I need a lever that turns a drone's control surfaces, one design for ailerons, elevator and rudders, 720 a year. A servo that stalls at 3.5 N m pulls it through a rod.

The hinge axis is the datum, with distances behind and below it. The rod's ball stud has an M3 thread and must sit 5 mm behind and 23.5 mm below, to match the servo's arm. The ball's centre stands 7 mm to the side of the lever's middle plane.

The surfaces are solid cedar. Their undersides lie 11 to 16 mm below the axis at the hinge and 7 to 9 mm below it at 27 mm behind. A pocket may be routed from below, up to the level of the axis, anywhere from 6 to 32 mm behind it. The lever may not show on the upper face. It works outdoors.

At stall the rod pulls with 3.5 N m / 24 mm = 146 N. The lever stands in the plane of that pull, so a flat plate is stiff where it needs to be. It is cut by laser from 3 mm 6061-T6, which does not rust and takes six turns of M3 thread for the stud.

The root is 18 mm wide and goes up to the axis, which buries it 7 mm or more in the thinnest surface. Where it leaves the thinnest surface the bending is at most 146 N × 16.5 mm = 2.4 N m on a section of 18 × 3 mm, or 15 MPa. The ball's 7 mm offset adds 1 N m of twist, which the same plate takes.

The root begins 9 mm behind the axis and the stud sits at 5 mm, so the plate leans forward below the wood. It narrows there to a 10 mm eye round the stud. One outline fits all six places, and the stud can be screwed in from either side.

The part in CadQuery (millimetres):

```python
"""Horn."""

import cadquery as cq

HORN_BALL = (-5, -23.5)
HORN_ROOT = (-27, -9)
HORN_KNEE = -14
HORN_THICK = 3

result = (
    cq.Workplane("XZ")
    .polyline(
        [
            (HORN_ROOT[0], 0),
            (HORN_ROOT[0], HORN_KNEE),
            (HORN_BALL[0] - 2.5, HORN_BALL[1] - 3.5),
            (HORN_BALL[0] + 3.5, HORN_BALL[1] + 2.5),
            (HORN_ROOT[1], HORN_KNEE),
            (HORN_ROOT[1], 0),
        ]
    )
    .close()
    .extrude(HORN_THICK / 2, both=True)
    .union(
        cq.Workplane("XZ")
        .moveTo(*HORN_BALL)
        .circle(5)
        .extrude(HORN_THICK / 2, both=True)
    )
    .cut(
        cq.Workplane("XZ")
        .moveTo(*HORN_BALL)
        .circle(1.5)
        .extrude(HORN_THICK, both=True)
    )
)
```
